- Holds six ink tanks down in an open rack that rides up and down a wall printer.
- Datum: the outer face of the rack's back wall; x from the rack's middle, z from its underside.
- The back wall ends at z 50. M3 studs stand on it at x 56.25 and -57.75, z 40.
- Each tank has a rigid outlet, 8 mm square, projecting 8 mm through the datum plane. Outlets are centred at z 58.5 and spaced 28.5 mm, from x 70.5 to -72.
- A tank with ink weighs 0.2 kg. At a limit stop on the way up, the rack slows at 17 m/s².
- Tanks are swapped by hand with simple tools.
- Ink splashes; 300 a year.

Slowing at 17 m/s² exceeds gravity, so unheld tanks would rise out of the rack. The force is small, 0.2 x (17 - 9.8) = 1.4 N a tank, and thin sheet is enough: 1.5 mm 5052 aluminium, laser-cut flat and powder-coated against ink.

The outlets already stick out behind the rack, so a comb over them holds all six tanks with one piece. Each notch is 10 mm wide, 1 mm clear on both sides, and its top lies 0.2 mm above the outlet. Above the notches 13 mm of sheet ties the comb together.

The fingers reach down to z 32 and lap the rack's wall by 18 mm, where two 3.4 mm holes fit the studs. With two nuts off, the keeper slips off its studs, lifts clear of the outlets and frees every tank.

CAD program (CadQuery, mm):

```python
"""Tank keeper. A comb on the rack's back that holds the tanks down by their outlets"""

import cadquery as cq

CLEAR = {3: 3.4, 4: 4.5, 5: 5.5, 6: 6.6, 8: 9}
TANKS = 6
TANK_PITCH = 28.5
RACK_SIZE = (178, 58, 84)
RACK_BACK = 50
RACK_T = 1.52
TANK_X = [RACK_SIZE[0] / 2 - 18.5 - k * TANK_PITCH for k in range(TANKS)]
OUTLET, OUTLET_Z = (8, 10), RACK_BACK + 7  # square and length of each tank's outlet
KEEPER_SPAN, KEEPER_STUDS = (32, 76), [(TANK_X[0] - TANK_PITCH / 2, 40), (TANK_X[-1] + TANK_PITCH / 2, 40)]


def across(y):
    """The x, z plane at y; it looks at the room."""
    return cq.Workplane("XZ", origin=(0, y, 0))


low, high = KEEPER_SPAN
windows = (
    across(RACK_T)
    .pushPoints([(x, low) for x in TANK_X])
    .rect(OUTLET[0] + 2, 2 * (RACK_T + OUTLET_Z + OUTLET[0] / 2 + 0.2 - low))
    .extrude(RACK_T)
    .edges("|Y")
    .fillet(0.8)
)
bores = across(RACK_T).pushPoints(KEEPER_STUDS).circle(CLEAR[3] / 2).extrude(RACK_T)
keeper = (
    across(RACK_T)
    .pushPoints([((TANK_X[0] + TANK_X[-1]) / 2, (low + high) / 2)])
    .rect(TANKS * TANK_PITCH - 6, high - low)
    .extrude(RACK_T)
    .edges("|Y")
    .fillet(2)
    .cut(windows)
    .cut(bores)
)

result = keeper
```
